This half-cover shields the wearer from the right shoulder mechanism of an arm support, and comes off for service; 200 are needed a year, for rain, dust and knocks. Take as datum the strut's axis at the cover's lower edge, in the mechanism's middle plane: a 32 mm tube enters there, the mechanism reaches from 16 mm behind to 85 mm ahead and up to 174 mm, its side plate lies 14.1 mm from the plane and other parts reach 19.6 mm. An arm link with a hub 22 mm thick and of 27 mm radius swings from hanging to 155 degrees about a hinge 54 mm ahead and 51 mm up, and a 15 mm button, its face 27 mm from the plane, slides from 37.5 mm ahead and 102.7 mm up to 20.5 mm ahead and 105.7 mm up. An outer half completes the cover: a cloth band sewn up the back hinges the two, and hook-and-loop tape holds them to each other and to the side plates. Inside the front wall of each half a lip of stretch cloth is sewn on, from 72 to 138 mm up; the two lips meet above the hub, and the link parts them as it rises.

The cover sits beside the wearer's head and arm, so it is soft: foam, hot-pressed to a 4 mm wall with 1.5 degrees of draft from the seam. Outside it is 124 mm deep, 181 mm high and 27 mm from the middle plane, flush with the button. Edges are rounded to 7 and 9 mm.

Its inner face lies 23 mm from the plane, 3.4 mm clear of the widest parts. Two round pads reach in to the side plate and help to hold the wall off the moving parts.

The seam's edge is notched round the tube. It also has a slot 12.5 mm deep, which clears the hub by 1.5 mm and runs from underneath up the front to 162 mm. With the outer half's slot that makes a gap 25 mm wide, enough for fingers and hair, so the cover must not be worn without its cloth lips. The lips leave the slot's ends open, above 138 mm and underneath, where the link closes on rubber buffers and can still nip a finger or catch hair: long hair must be tied back, and hands kept off there while the link moves. A window about 17 mm wide and 35 mm long leaves some 1 mm round the button at either end of its slide.

The part in build123d (millimetres):

```python
"""Cover inner right. From the brief's datum, x runs ahead, y up and z away from the wearer; the finished part lies on the -z side of its seam."""

from functools import cache
from build123d import *

OUTER_D = 32
HINGE_Y = 54
HINGE_Z = 537
CHEEK_T = 2
CHEEK_GAP = 24.2
PARK_ANGLE = 236
PARK_R = 24.5
PARK_ARM = 26
PARK_THROW = 16
CATCH_REACH = 62
CATCH_ANGLE = 72
COVER_Z, COVER_HEIGHT, COVER_HALF, COVER_WALL, COVER_EDGE, COVER_DRAFT = 486, 181, 27, 4, 7, 1.5
COVER_SIDE = ((-35, 0), (24, 0), (72, 23), (89, 40), (89, 150), (76, COVER_HEIGHT), (47, COVER_HEIGHT), (-35, 50))
COVER_CORNER, COVER_SLOT, COVER_SLOT_FROM, COVER_SLOT_TOP = 9, 12.5, 27, 162
COVER_WINDOW = 17.5  # for the park button, in the half toward the wearer
COVER_BOSS, COVER_BOSS_AT = 14, ((-18, -14), (3, 96))
BASE = (Align.CENTER, Align.CENTER, Align.MIN)


def swung(y, z, angle):
    """A place in the side view, turned about the hinge as the link rises."""
    return Vector(y, z).rotate(Axis.Z, angle)


PARK_PIVOT = swung(PARK_ARM, -PARK_R - 1, PARK_ANGLE)
CATCH_AT, CATCH_FREED = (PARK_PIVOT + swung(CATCH_REACH, 0, CATCH_ANGLE + throw) for throw in (0, PARK_THROW))
CHEEK_FACE = CHEEK_GAP / 2 + CHEEK_T


def cover_body(inset):
    """Half the cover, or the room inside it, lying on its seam."""
    with BuildPart() as body:
        with BuildSketch() as side:
            Polygon(*COVER_SIDE, align=None)
            if inset:
                offset(amount=-inset, kind=Kind.INTERSECTION)
        extrude(amount=COVER_HALF - inset, taper=COVER_DRAFT)
        fillet([e for e in body.edges() if 1 < e.center().Z < COVER_HALF - inset - 1], COVER_CORNER - inset)
        fillet(body.edges().group_by(Axis.Z)[-1], COVER_EDGE - inset)
    return body.part


def cover_openings():
    """The notches in the seam's edge: round the tube, and the slot that the link swings in."""
    with BuildPart() as openings:
        with Locations(Plane.XZ):
            Cylinder(OUTER_D / 2 + 0.2, 2 * COVER_WALL + 4)
        for corner, top in (((COVER_SLOT_FROM, -10), HINGE_Z - COVER_Z), ((HINGE_Y, 0), COVER_SLOT_TOP)):
            with BuildSketch():
                with Locations(corner):
                    Rectangle(COVER_HEIGHT, top - corner[1], align=(Align.MIN, Align.MIN))
            extrude(amount=COVER_SLOT, taper=COVER_DRAFT)
    return openings.part


def cover_bosses():
    """The pads that bear on the hinge's cheek."""
    with BuildPart() as bosses:
        with Locations(*[(HINGE_Y + y, HINGE_Z - COVER_Z + z, CHEEK_FACE) for y, z in COVER_BOSS_AT]):
            Cone(COVER_BOSS / 2, COVER_BOSS / 2 + 0.5, COVER_HALF - CHEEK_FACE - 2, align=BASE)
    return bosses.part


@cache
def make_cover_half_right():
    with BuildPart() as half:
        add(cover_body(0))
        add(cover_body(COVER_WALL), mode=Mode.SUBTRACT)
        add(cover_openings(), mode=Mode.SUBTRACT)
        add(cover_bosses())
    return half.part


@cache
def make_cover_inner_left():
    """The left cover's half toward the wearer. Its wall stands between the link and the finger that works the park button."""
    with BuildPart() as half:
        add(make_cover_half_right())
        with BuildSketch(Plane((HINGE_Y, HINGE_Z - COVER_Z, COVER_HALF - COVER_WALL - 1))):
            SlotCenterPoint((CATCH_AT + CATCH_FREED) / 2, CATCH_FREED, COVER_WINDOW)
        extrude(amount=COVER_WALL + 2, taper=COVER_DRAFT, mode=Mode.SUBTRACT)
    return half.part


with BuildPart() as half:
    add(mirror(make_cover_inner_left(), Plane.XY, mode=Mode.PRIVATE))

result = half.part
```
